The cabinet's front skin runs round both front corners to the side doors. Datum: cabinet centre and floor, x forward.

It stands on a floor plate, top z 82, whose front edge is at x 285, sides at y ±250, corners R55. The lid begins at z 1,177. Behind is a steel wall, front face x 192, edges y ±226. M4 screws come through it at y ±216, z 140, 780 and 1,120. Nuts 8 mm across stand 2 mm proud of it at y ±212, z 191, 229, 1,031 and 1,069. Door edges end at x 190.

A control head 380 mm wide covers the front above z 1,014. Its 4.8 mm screws sit at y ±160, z 1,105 and 1,162. Its screen body, 166 mm wide, ends 11 mm ahead of the skin. The wires of screen and keys, and elbows at y ±135, z 1,048, need room through the skin.

People push the cabinet here with 60 N at z 950. It is wiped with ethanol. Make 400 a year.

One sheet of 1.2 mm steel DC01 forms the front, both R55 corners and the sides, so no seam shows and the corners stiffen it. It is laser cut and bent. The corners leave a flat front 390 mm wide, enough for the 380 mm head.

Just ahead of the doors' front edges the sheet turns inward 45 mm on each side. These returns lie flat on the steel wall and take the six screws in M4 clinch nuts, pressed into 5.4 mm holes from the side away from the wall. Holes of 9 mm in them clear the nuts that stand proud; without these the returns couldn't seat.

The shell ends at z 1,176, 1 mm under the lid. A window of 296 x 142 mm, with 8 mm corners, gives room for the wires and elbows. It ends at y ±148, so the head's screws at ±160 still have metal round their 5.5 mm holes, and the head hides it all. Long cut edges are broken 0.2 mm.

The model, in build123d:

```python
"""Front shell."""

from build123d import *

FRONT = 285
SIDE = 250
CORNER = 55
BASE_Z, BASE_T, FRAME_T, SKIN_T, FLANGE = 78, 4, 2, 1.2, 20
FLOOR, FRAME_TOP = BASE_Z + BASE_T, 1176
EDGE_BREAK = 0.2  # on the cut edges of the outer panels
BULK_X = 190
SHELL_X, SHELL_FLANGE = BULK_X + FRAME_T, 45
CAP_Z = 1177
DOOR_Z = (85, CAP_Z - 2)
DOOR_MID = sum(DOOR_Z) / 2
CATCH_Y, CATCH_Z, CATCH_SCREW = 212, (DOOR_MID - 420, DOOR_MID + 420), 19
SHELL_SCREWS = [(s * 216, z) for s in (-1, 1) for z in (DOOR_MID - 490, DOOR_MID + 150, DOOR_MID + 490)]
CLINCH_HOLE = 5.4
CLINCH_ROOM = 9
HEAD_BOSSES = [(y, z) for y in (-160, 160) for z in (1105, 1162)]
WINDOW_HALF, WINDOW_Z = 148, (1020, 1162)  # in the shell, behind the head
CATCH_SCREWS = [(s * CATCH_Y, z + k * CATCH_SCREW) for s in (-1, 1) for z in CATCH_Z for k in (-1, 1)]


def rod(d, start, end):
    way = Vector(end) - Vector(start)
    return Solid.make_cylinder(d / 2, way.length, Plane(start, z_dir=way))


def folded(plane, span, t, points, radii=None):
    """Bent sheet: its outer face runs through the points, with the metal on the left."""
    with BuildPart() as part:
        with BuildSketch(plane.offset(span[0])):
            with BuildLine():
                FilletPolyline(*points, radius=radii or 2 * t)
                offset(amount=t, side=Side.LEFT)
            make_face()
        extrude(amount=span[1] - span[0], dir=plane.z_dir)
    return part.part


def deburred(panel, edge, above=0, mouths=()):
    """Breaks the long cut edges on both faces, and the mouths of holes that a hand meets; the blank is brushed before it is bent."""
    rim = [e for e in panel.edges() if e.length > FLANGE + 1 and not e.is_closed and e.center().Z > above]
    return panel.chamfer(edge, None, [*rim, *mouths]) if edge else panel


def holes(plane, d, points, deep=4):
    return [rod(d, plane.from_local_coords((u, v, -deep)), plane.from_local_coords((u, v, deep))) for u, v in points]


def cut(*solids):
    add(list(solids), mode=Mode.SUBTRACT)


edge = EDGE_BREAK

lip, r = SIDE - SHELL_FLANGE, 2 * SKIN_T
with BuildPart() as part:
    add(folded(Plane.XY, (FLOOR, FRAME_TOP), SKIN_T, [(SHELL_X, -lip), (SHELL_X, -SIDE), (FRONT, -SIDE), (FRONT, SIDE), (SHELL_X, SIDE), (SHELL_X, lip)], [r, CORNER, CORNER, r]))
    cut(*holes(Plane.YZ.offset(SHELL_X), CLINCH_HOLE, SHELL_SCREWS), *holes(Plane.YZ.offset(SHELL_X), CLINCH_ROOM, CATCH_SCREWS), *holes(Plane.YZ.offset(FRONT), 5.5, HEAD_BOSSES))
    with BuildSketch(Plane.YZ.offset(FRONT)), Locations((0, sum(WINDOW_Z) / 2)):
        RectangleRounded(2 * WINDOW_HALF, WINDOW_Z[1] - WINDOW_Z[0], 8)
    extrude(amount=-SKIN_T, mode=Mode.SUBTRACT)

result = deburred(part.part, edge)
```
